- Centre plate of a 250 g racing quadcopter; arms and electronics fasten to it. Datum: midway between the motors, X forward, Y left.
- Below: four arms, 9.4 mm wide, at 51° to X. Each has M2 screws from below at (±22.0, ±21.5), which run on upward, and at (±19.4, ±7.2), which end here. Locating holes in the arms, 2.53 mm: (±15.4, ±6) and (±18.9, ±17.65).
- Taped to the underside: radio receiver, 11 x 10 mm, at (−28.5, −6); its aerial's foot, 3 x 9 mm, at (−35.8, 0).
- Above: control board, M2 at x 2.75 and 28.25, y ±12.75; transmitter, M1.6 at x −32.25 and −6.75, y ±12.75; columns, M2 at (−38.9, ±12).
- Nose fitting: M2 at (32.8, ±6); its shoulder stands at x 35.3.
- Two supply leads with a 10.2 x 5.2 mm plug pass down near x 0. Their tie's head, 4.4 mm long, lies at x −10 and must stop a rearward pull.
- Load: 30 N upward at a motor, 54 mm beyond the outer screw.
- 2,000 a year.

The knock levers the arm against this plate. With ears ending 50.7 mm from the motor, the ear's end takes 30 x 66.8 / 16.1 = 124 N. At the outer dowel hole, 8.3 mm further in, a 9 mm wide ear 2 mm thick sees 124 x 8.3 / (6.52 x 2² / 6) = about 240 MPa. That is half the yield of 7075-T6, so 2 mm is enough.

Dowels locate the arms. They are pressed into 2.48 mm reamed holes here and slip into the arms. The inner screws end in press nuts in 3.5 mm holes, with the flanges on top so that the pull seats them.

One large window lets the plug through. A narrower one runs on from it to x −12.5, where its end catches the tie's head. Two more windows only save weight; the rear one lies off centre, to leave the receiver its seat. The front edge stops at x 35, clear of the shoulder.

Everything is a straight cut through sheet, so the plate is drilled, reamed and routed in one set-up, then anodised black.

CAD program (CadQuery, mm):

```python
"""Main plate."""

import math
import cadquery as cq

MOTOR_X, MOTOR_Y = 56, 63.5
ARM_ANGLE = 51  # between an arm and the centre line
MAIN_T = 2
M2_CLEAR = 2.2
M16_CLEAR = 1.8
INSIDE_R = 1.2  # least inside corner of a routed plate
INNER_SCREW = (19.4, 7.2)
OUTER_STATION = 54
DOWEL_TIGHT = 2.48
ROOT_DOWEL, DOWEL_STATION = (15.4, 6), 59
WAIST_Y, TAIL_Y, MAIN_FRONT = 16, 15.3, 35
EAR_W, EAR_END = 9, 50.7
POST_X = -38.9
POST_Y = 12
MAIN_WINDOWS = [(3, 0, 19, 18.6), (-8, 0.8, 9, 12.4), (26.7, 0, 6, 17), (-29, 4.8, 9.6, 9)]  # x, y, length, width; the first lets the leads down, the second takes their tie
WINDOW_CORNER = 2
NUT_HOLE = 3.5
BLOCK_SCREW = (32.8, 6)
ROTORS = {"front right": (1, -1, 51), "rear right": (-1, -1, 14), "rear left": (-1, 1, 27), "front left": (1, 1, 98)}  # side in x and y, blade angle
STACK_X, STACK_PATTERN = 15.5, 25.5  # 25.5 mm square, M2
VTX_X = -19.5
VTX_PATTERN = 25.5
ALONG = cq.Vector(math.cos(math.radians(ARM_ANGLE)), math.sin(math.radians(ARM_ANGLE)))
ACROSS = cq.Vector(-ALONG.y, ALONG.x)


def on_deck(station, across=0):
    """Plan position of a point of the front left arm; across counts toward midships."""
    p = cq.Vector(MOTOR_X, MOTOR_Y) - ALONG * station + ACROSS * across
    return p.x, p.y


def arm_edge(across, y):
    """Where a line along the front left arm crosses the given y."""
    y0 = on_deck(0, across)[1]
    return on_deck((y0 - y) / ALONG.y, across)


def both_sides(half):
    """A closed outline from its half on +y; corners may carry a radius."""
    return [*half, *((p[0], -p[1], *p[2:]) for p in reversed(half) if p[1])]


def four(x, y):
    return [(sx * x, sy * y) for sx, sy, _ in ROTORS.values()]


def square(x, pitch):
    return [(x + a, b) for a, b in four(pitch / 2, pitch / 2)]


def blank(corners):
    """A plate through corners (x, y, radius)."""
    body = cq.Workplane("XY").polyline([c[:2] for c in corners]).close().extrude(MAIN_T)
    for x, y, radius in corners:
        corner = cq.selectors.NearestToPointSelector((x, y, MAIN_T / 2))
        body = body.edges("|Z").edges(corner).fillet(radius)
    return body


OUTER_SCREW = on_deck(OUTER_STATION)
STACK_HOLES, VTX_HOLES = square(STACK_X, STACK_PATTERN), square(VTX_X, VTX_PATTERN)
POST_HOLES = [(POST_X, POST_Y), (POST_X, -POST_Y)]
BLOCK_HOLES = both_sides([BLOCK_SCREW])
DOWELS = [*four(*ROOT_DOWEL), *four(*on_deck(DOWEL_STATION))]


def ear():
    """Corners of a plate's ear over the front left arm root, from midships forward."""
    return [(*arm_edge(EAR_W / 2, y=WAIST_Y), 3), (*on_deck(EAR_END + 1.5, EAR_W / 2), 1.5), (*on_deck(EAR_END, EAR_W / 2 - 2), 1.5),
            (*on_deck(EAR_END, 2 - EAR_W / 2), 1.5), (*on_deck(EAR_END + 1.5, -EAR_W / 2), 1.5), (*arm_edge(-EAR_W / 2, y=TAIL_Y), INSIDE_R)]


def aft(corners):
    return [(-x, y, r) for x, y, r in reversed(corners)]


tail = [(POST_X + 0.7, POST_Y - 6, 2), (POST_X - 3.3, POST_Y - 2.8, 2.5), (POST_X - 3.3, TAIL_Y, 3.2)]
nose = [(MAIN_FRONT - 4, WAIST_Y, 3), (MAIN_FRONT, WAIST_Y - 5, 1.5)]
plate = (
    blank(both_sides([*tail, *aft(ear()), *ear(), *nose]))
    .pushPoints([*four(*OUTER_SCREW), *STACK_HOLES, *POST_HOLES, *BLOCK_HOLES])
    .circle(M2_CLEAR / 2)
    .cutBlind(MAIN_T)
    .pushPoints(four(*INNER_SCREW))
    .circle(NUT_HOLE / 2)
    .cutBlind(MAIN_T)
    .pushPoints(VTX_HOLES)
    .circle(M16_CLEAR / 2)
    .cutBlind(MAIN_T)
    .pushPoints(DOWELS)
    .circle(DOWEL_TIGHT / 2)
    .cutBlind(MAIN_T)
)
for x, y, length, width in MAIN_WINDOWS:
    window = (
        cq.Workplane("XY")
        .box(length, width, MAIN_T, centered=(True, True, False))
        .edges("|Z")
        .fillet(WINDOW_CORNER)
        .translate((x, y, 0))
    )
    plate = plate.cut(window)

result = plate
```
